This end fitting joins a robot's upper arm tube to the shoulder joint's housing. 400 a year.

Put the datum at the housing's mouth face, with z away from the housing. The mouth is an H7 bore, 90 across and 9 deep, and 98 across outside. Eight M3 screws point inward at z = -4.8, the first 22.5° from the x axis. Their countersinks, 7.1 across, lie in a seat 97 across and 8.5 wide at the mouth, under a stretched silicone band that reaches from z = -8.4 to -0.1. A 3 mm dowel sits at radius 41.5 on the x axis, reaching 3 mm into the housing's ledge. The joint must be sealed against splashes.

The tube is 70 outside and 64 inside, and starts at z = 13. Bonding is allowed; a 3 mm cross pin at z = 23, on the side opposite the dowel, sets its angle. Bending reaches 80 N m. Cable plugs 11.5 across pass through the middle.

Everything here is round and concentric, so it is turned from 6061-T6, then drilled and tapped.

The spigot is 89.92 mm across, 0.08 under the bore, and 9 long. Eight M3 threads, 6.5 deep, take the screws, and a reamed hole in its face takes the dowel. A groove 2 mm wide near the mouth holds a 1.5 mm O-ring outside the screws, so water can't reach their threads through the gap at the mouth. It could still come in past the screw heads, behind the O-ring. The silicone band keeps splashes off them, but on the side away from the mouth it laps the countersinks by less than 0.1 mm, so the heads must be bedded in sealant too.

Outside the mouth a 98 mm rim continues the housing's line, then slopes to 72 mm at z = 13, where the tube butts against it. The plug is 63.7 mm across, which leaves 0.15 mm a side for adhesive, and 20 mm long. At 80 N m the bond sees 80,000 / (π x 31.85² x 20) = 1.3 N/mm², so 20 mm is ample. The cross pin only sets the angle.

A through bore of 57.7 mm leaves a 3 mm wall in the plug, saves weight and passes the plugs easily.

CAD program (build123d, mm):

```python
"""Shoulder collar. End fitting of a link tube: a spigot for the branch and a plug that is bonded and dowelled into the tube."""

import math
from dataclasses import dataclass
from build123d import *

WALL = 4.5
NECK_STEP = 0.5
BAND_STEP = 1
SLANT = 14
CAP_LOW = 13
CAP_SCREW_INSET = 6
SPIGOT, SPIGOT_PLAY, LEAD_IN, RUN_GAP, MOUTH_LEDGE = 9, 0.08, 0.5, 0.5, 7  # every seam: an H7 bore and a spigot
SEAM_TAP = 6.5
DOWEL_INSET = 3.5
SEAM_SCREW_AT = -4.8
O_RING_AT = -1.5
GLAND_WIDE = 2
GLAND_DEEP = 1.15
OUTPUT_SEAL_STEP = 1
OUTER_RING_THICK = 12
HAT_THICK = 2.5
ADAPTER_THICK = 4
ADAPTER_STEP = 0.2
WASHER_ROOM = 1
LINK_WALL, UPPER_TUBE, FORE_TUBE, PLUG_LENGTH, GLUE_GAP = 3, 70, 62, 20, 0.15
LINK_PIN = {UPPER_TUBE: 180, FORE_TUBE: 90}  # angle of the flush dowels that clock a tube's two collars to each other
UPPER_COLLAR = 13
TAN_SLANT = math.tan(math.radians(SLANT))


@dataclass(frozen=True)
class Size:
    """One size of joint. Its z runs from the output seam to the cap, its x along the branch."""
    name: str
    gear: float  # outside radius of the reducer, and radius of every spigot
    gear_top: float
    teeth: float  # pitch radius of the splines
    axis: float  # height of the branch
    branch: float  # length of the branch
    top: float
    screws: int  # in each seam
    bolts: tuple  # of the reducer: count in the fixed ring, count in the output ring, radius of the latter
    bulkhead: float  # height of its rear face
    series: str  # of the motor shaft's bearings
    bearing: tuple  # outside diameter, width, outside diameter of the inner ring
    bearing_flange: tuple  # of the rear one: diameter, width
    stator: tuple  # outside radius, inside radius, length
    torque: tuple  # rated and peak, N m

    barrel = property(lambda s: s.gear + WALL)
    neck = property(lambda s: s.barrel - NECK_STEP)
    band_seat = property(lambda s: s.barrel - BAND_STEP)
    rim = property(lambda s: s.top - CAP_LOW - s.barrel * TAN_SLANT)  # the cap's seam, on the axis
    cap_circle = property(lambda s: s.barrel - CAP_SCREW_INSET)
    fixed_circle = property(lambda s: s.gear - 3)
    fixed_bolts = property(lambda s: [polar(s.fixed_circle, a) for a in angles(s.bolts[0], 180 / s.bolts[0])])
    output_bolts = property(lambda s: [polar(s.bolts[2], a) for a in angles(s.bolts[1])])
    spline = property(lambda s: s.gear - 10)
    ring_foot = property(lambda s: s.gear_top - HAT_THICK - OUTER_RING_THICK)
    shoulder = property(lambda s: s.gear_top + ADAPTER_THICK)
    front_bearing = property(lambda s: s.shoulder + WASHER_ROOM)
    stator_foot = property(lambda s: s.front_bearing + s.bearing[1] + 1)
    stator_top = property(lambda s: s.stator_foot + s.stator[2])
    rear_bearing = property(lambda s: s.bulkhead - s.bearing[1])
    seal_seat = property(lambda s: s.gear + OUTPUT_SEAL_STEP)
    adapter_seat = property(lambda s: s.gear - ADAPTER_STEP)
    gland = property(lambda s: s.gear - GLAND_DEEP)


LARGE = Size("Large", 45, 32, 25.5, 60, 61, 123, 8, (12, 16, 31), 77, "6804", (32, 7, 23.8), (35, 1.5), (34.5, 21, 21), (60, 80))
CUT = Mode.SUBTRACT
CORE = {3: 2.5, 4: 3.3, 5: 4.2, 6: 5, 8: 6.8, 12: 10.2, 16: 14}  # tap drills
PITCH = {3: 0.5, 4: 0.7, 5: 0.8, 6: 1, 8: 1.25, 12: 1.75, 16: 2}


def polar(radius, angle):
    return radius * math.cos(math.radians(angle)), radius * math.sin(math.radians(angle))


def angles(count, start=0):
    return [start + 360 * k / count for k in range(count)]


def outline(points, plane=Plane.XZ):
    """A closed sketch through the points; on Plane.XZ they are (radius, height)."""
    with BuildSketch(plane) as sketch:
        with BuildLine():
            Polyline(*points, close=True)
        make_face()
    return sketch.sketch


def ring(inner, outer, foot, top):
    return outline([(inner, foot), (outer, foot), (outer, top), (inner, top)])


@dataclass(frozen=True)
class Drilled:
    """A drilled hole: d across to depth, with a thread or a countersink at its mouth."""
    at: tuple
    along: tuple
    d: float
    depth: float
    tap: float = 0
    tap_depth: float = 0
    sink: float = 0
    reamed: bool = False
    fine: float = 0  # pitch, where it isn't the coarse one


def tapped(at, along, size, tap_depth, depth=None):
    return Drilled(at, along, CORE[size], depth or tap_depth + 2 * PITCH[size], size, tap_depth)


def drill(holes):
    """Cuts the holes from the part that is being built."""
    for h in holes:
        r = h.d / 2
        wide = max(h.sink, h.tap, h.d) / 2
        mouth = [] if wide == r else [(wide, h.tap_depth), (r, h.tap_depth)] if h.tap else [(wide, 0), (r, wide - r)]
        profile = [(0, -0.01), (wide, -0.01), *mouth, (r, h.depth), (0, h.depth + 0.6 * r)]
        plane = Plane(h.at, z_dir=h.along)
        revolve(outline(profile, Plane(h.at, x_dir=plane.x_dir, z_dir=-plane.y_dir)), Axis(h.at, h.along), mode=CUT)


def radial(radius, angle, z):
    """Mouth and direction of a hole that points at the z axis."""
    return (*polar(radius, angle), z), (*polar(-1, angle), 0)


def seam_angles(s):
    return angles(s.screws, 180 / s.screws)


def spigot_holes(s):
    screws = [tapped(*radial(s.gear - SPIGOT_PLAY / 2, a, SEAM_SCREW_AT), 3, SEAM_TAP) for a in seam_angles(s)]
    return [*screws, Drilled((s.gear - DOWEL_INSET, 0, -SPIGOT), (0, 0, 1), 3, 6, reamed=True)]


def spigot_profile(s):
    r = s.gear - SPIGOT_PLAY / 2
    return [(r - LEAD_IN, -SPIGOT), (r, LEAD_IN - SPIGOT), (r, RUN_GAP)]


GLAND = (O_RING_AT - GLAND_WIDE / 2, O_RING_AT + GLAND_WIDE / 2)


def cut_gland(s):
    revolve(ring(s.gland, s.gear, *GLAND), Axis.Z, mode=CUT)


def collar_profile(s, tube, high):
    plug = tube / 2 - LINK_WALL - GLUE_GAP
    bore = min(plug - LINK_WALL, s.gear - MOUTH_LEDGE)
    return [(bore, -SPIGOT), *spigot_profile(s), (s.neck, RUN_GAP), (s.neck, 2.5), (tube / 2 + 1, high), (plug, high),
            (plug, high + PLUG_LENGTH - 1), (plug - 1, high + PLUG_LENGTH), (bore, high + PLUG_LENGTH)]


def collar_holes(s, tube, high):
    pin = Drilled(*radial(tube / 2 - LINK_WALL - GLUE_GAP, LINK_PIN[tube], high + PLUG_LENGTH / 2), 3, 6, reamed=True)
    return [*spigot_holes(s), pin]


s = LARGE
tube = UPPER_TUBE
high = UPPER_COLLAR

with BuildPart() as collar:
    revolve(outline(collar_profile(s, tube, high)), Axis.Z)
    cut_gland(s)
    drill(collar_holes(s, tube, high))

result = collar.part
```
